Design the cover that hides a metal hip yoke on a small indoor robot; it carries no load except knocks in a fall. Measure from the roll axis, which runs along y, with x outboard and z up. The yoke's two cheeks have outer faces at y ±22 and 12 mm round ends on the axis. They bend into a web between x -30.5 and -8.5; the web's underside is at z 23.5, and an ear of it reaches out to x 2, with two holes for flush M2 screws at (-2, ±7). Inside the yoke a hip housing of 19.3 mm radius turns about the axis. Screw heads on both cheeks are hidden by round caps, 24 mm across, whose 21.08 mm spigots are 1.5 long and carry a small bead. Fifty are needed a year.

Two sides must be covered outside the yoke while a housing turns inside it. So the cover is two cheeks joined by one bridge, open everywhere else. At 50 a year I sinter it in PA12, which needs no mould and prints the whole U in one piece.

The cheeks run from y 22.2 to 24 mm, which leaves 0.2 mm over the metal. The bridge is 3.2 mm thick under the web, enough for two M2 heat-set inserts 3 mm long. Its underside is at z 20.3, 1 mm clear of the turning housing. It starts at x -7.5, 1 mm past the yoke's bends.

Each cap seat is reamed to 21 mm, because a sintered bore is too rough for a 0.08 mm press. A land 0.6 mm deep with a relief behind it lets the cap's bead snap in. Raised panels 1.5 mm high, hollowed round the caps, give the flat sides relief.

The part in FreeCAD (millimetres):

```python
"""Hip yoke cover."""

import math
import FreeCAD as App
import Part
from FreeCAD import Vector

SHEET = 1.5  # 5052 sheet of yokes and frames; bends have an inside radius of one thickness
RIM = 1.0  # blend on the edges of yoke covers
SMALL_INSERT_D, SMALL_INSERT_L = 3.0, 3.0  # M2
INSERT_SEAT = SMALL_INSERT_L + 0.2  # thickness of a cover round its inserts
HORN_FACE = 20.5
CHEEK = HORN_FACE + SHEET
COVER_IN, COVER = CHEEK + 0.2, 24.0
CAP_SEAT = 21.0
CAP_LAND = 0.6
CAP_BEAD = 0.1
PAD_H, PAD_FLANK = 1.5, 4.0  # raised panels with sloping flanks
ROLL_DOWN = 45.5
HIP_YOKE_WEB = ROLL_DOWN - HORN_FACE - SHEET
HIP_YOKE_X, HIP_EAR_SCREWS = (-30.5, -8.5), [(-2, -7), (-2, 7)]
HIP_PLATE = [(-31.5, -10.5, 6), (0, 0, 18), (1, 19.5, 4), (-34.5, 20.5, 3)]
HIP_PAD = [(-27, -5, 8), (-6, -8.5, 5), (-3, 13, 5), (-30, 13, 5)]
HIP_PAD_HOLLOW = 14.0
Y = Vector(0, 1, 0)
BOTH = (-1, 1)


def outline(arcs, y, inset=0.0):
    """A wire of arcs joined by their common tangents, in the XZ plane at that y."""
    arcs = [(Vector(x, y, z), r - inset) for x, z, r in arcs]
    normals = [math.atan2((b - a).z, (b - a).x) - math.acos((r - s) / (b - a).Length) for (a, r), (b, s) in zip(arcs, arcs[1:] + arcs[:1])]
    on = lambda arc, angle: arc[0] + Vector(math.cos(angle), 0, math.sin(angle)) * arc[1]
    edges = []
    for k, arc in enumerate(arcs):
        start, end = normals[k - 1], normals[k]
        middle = start + (end - start) % math.tau / 2
        edges.append(Part.Arc(on(arc, start), on(arc, middle), on(arc, end)).toShape())
        edges.append(Part.LineSegment(on(arc, end), on(arcs[(k + 1) % len(arcs)], end)).toShape())
    return Part.Wire(edges)


def block(x, y, z):
    """A box between two values of each coordinate."""
    return Part.makeBox(x[1] - x[0], y[1] - y[0], z[1] - z[0], Vector(x[0], y[0], z[0]))


def raised(arcs, face, height=PAD_H, flank=PAD_FLANK):
    """A raised panel with sloping flanks on the face at that y."""
    return Part.makeLoft([outline(arcs, face), outline(arcs, face + math.copysign(height, face), flank)], True, True)


def cap_seat(side, depth=COVER - CHEEK):
    """A short land in the face, and behind it a relief for the bead of the cap."""
    r, relief = CAP_SEAT / 2, 3 * CAP_BEAD
    face, inward = Y * (side * COVER), Y * -side
    return [
        Part.makeCylinder(r, CAP_LAND, face, inward),
        Part.makeCone(r, r + relief, relief, face + inward * CAP_LAND, inward),
        Part.makeCylinder(r + relief, depth - CAP_LAND - relief, face + inward * (CAP_LAND + relief), inward),
    ]


def slab(arcs, half, blend):
    """An outline extruded both ways with blended edges."""
    body = Part.Face(outline(arcs, half)).extrude(Y * (-2 * half))
    end_edges = [e for e in body.Edges if abs(abs(e.CenterOfMass.y) - half) < 1e-4]
    return body.makeFillet(blend, end_edges)


bridge = HIP_YOKE_WEB - INSERT_SEAT
cover = slab(HIP_PLATE, COVER, RIM)
cover = cover.cut(block((-50, 30), (-COVER_IN, COVER_IN), (-30, bridge)))
cover = cover.cut(block((-50, HIP_YOKE_X[1] + 1), (-COVER_IN, COVER_IN), (-30, 30)))
for s in BOTH:
    cover = cover.fuse(raised(HIP_PAD, s * COVER)).removeSplitter()
    cover = cover.cut(Part.makeCone(HIP_PAD_HOLLOW, HIP_PAD_HOLLOW + PAD_FLANK, PAD_H, Y * (s * COVER), Y * s))
for s in BOTH:
    for tool in cap_seat(s):
        cover = cover.cut(tool)
for x, y in HIP_EAR_SCREWS:
    cover = cover.cut(Part.makeCylinder(SMALL_INSERT_D / 2, INSERT_SEAT, Vector(x, y, bridge)))

result = cover.removeSplitter()
Part.show(result)
```
